A sensor tower on a driverless truck hangs on the front of the mast's crossbar, and this part is its foot. Sizes are from the crossbar's front face and the truck's middle. The crossbar is 15 mm thick and spans heights of 1,655 to 1,725 mm. Lift chains run close behind it, so nothing may stand out there. The tower's shelf plate, 200 mm wide, lies on the foot at 1,722 mm, and its column starts 60 mm ahead of the crossbar.

Two 5 mm cables drop past the shelf at 32 mm left of the middle and 22 mm ahead of the crossbar. The tower weighs about 9 kg. Allow for a push of 300 N on its top, 516 mm above the shelf. It must come off for transport. 200 a year.

The tower has to unscrew, and no nut or head may stand out towards the chains. So the threads are in this foot, and countersunk M8 screws come from behind, flush in the crossbar. That calls for solid metal: a 172 mm length of 40 mm square S235 bar, sawn, drilled and tapped, then welded to the shelf and powder-coated with the tower.

A push forwards is the worst: it tips the foot about its lower edge, 20 mm from the screws. With 300 N × 556 mm and 10 N·m from the tower's weight, 177 N·m in all, the four screws share 8.8 kN, or 2.2 kN each, which is light for M8. A lower bar would shorten that 20 mm lever. Threads 18 mm deep take the screws fully.

They stand in pairs at 48 and 72 mm either side of the middle, which resists a sideways push. The cables pass through an 18 mm upright hole, with 3 mm left to the nearest thread.

The model, in FreeCAD:

```python
"""Tower bar. Its origin lies on the crossbar's front face, at the truck's middle and the foot's top, 1,722 mm up; y runs back toward the chains.
CROSS_Y and DROP_Y share another zero, and only their difference counts here."""

import FreeCAD as App
import Part
from FreeCAD import Vector

CROSS_Y = 305
DROP_X = -32
DROP_Y = 283
FOOT_BAR = 40
TOWER_SCREW_X = (-72, -48, 48, 72)
PITCH = {3: 0.5, 4: 0.7, 5: 0.8, 6: 1, 8: 1.25, 10: 1.5, 12: 1.75}
FRONT = Vector(0, -1, 0)
DOWN = Vector(0, 0, -1)


def block(x0, x1, y0, y1, z0, z1):
    return Part.makeBox(x1 - x0, y1 - y0, z1 - z0, Vector(x0, y0, z0))


def holes(shape, d, points, way, depth):
    return shape.cut([Part.makeCylinder(d / 2, depth, p, way) for p in points])


def tapped(shape, d, points, way, depth, pitch=None):
    """Blind threads, drilled three pitches deeper."""
    pitch = pitch or PITCH[d]
    core, end = round(d - pitch + 0.01, 1), depth + 3 * pitch
    for p in points:
        thread = Part.makeCylinder(d / 2, depth, p, way)
        drill = Part.makeCylinder(core / 2, end, p, way)
        tip = Part.makeCone(core / 2, 0, 0.3 * core, p + way * end, way)
        shape = shape.cut(thread.multiFuse([drill, tip]).removeSplitter())
    return shape


def make_tower_bar():
    bar = block(-86, 86, -FOOT_BAR, 0, -FOOT_BAR, 0)
    bar = tapped(bar, 8, [Vector(x, 0, -FOOT_BAR / 2) for x in TOWER_SCREW_X], FRONT, 18)
    bar = holes(bar, 18, [Vector(DROP_X, DROP_Y - CROSS_Y, 0)], DOWN, FOOT_BAR)
    return bar.removeSplitter()


result = make_tower_bar()
Part.show(result)
```
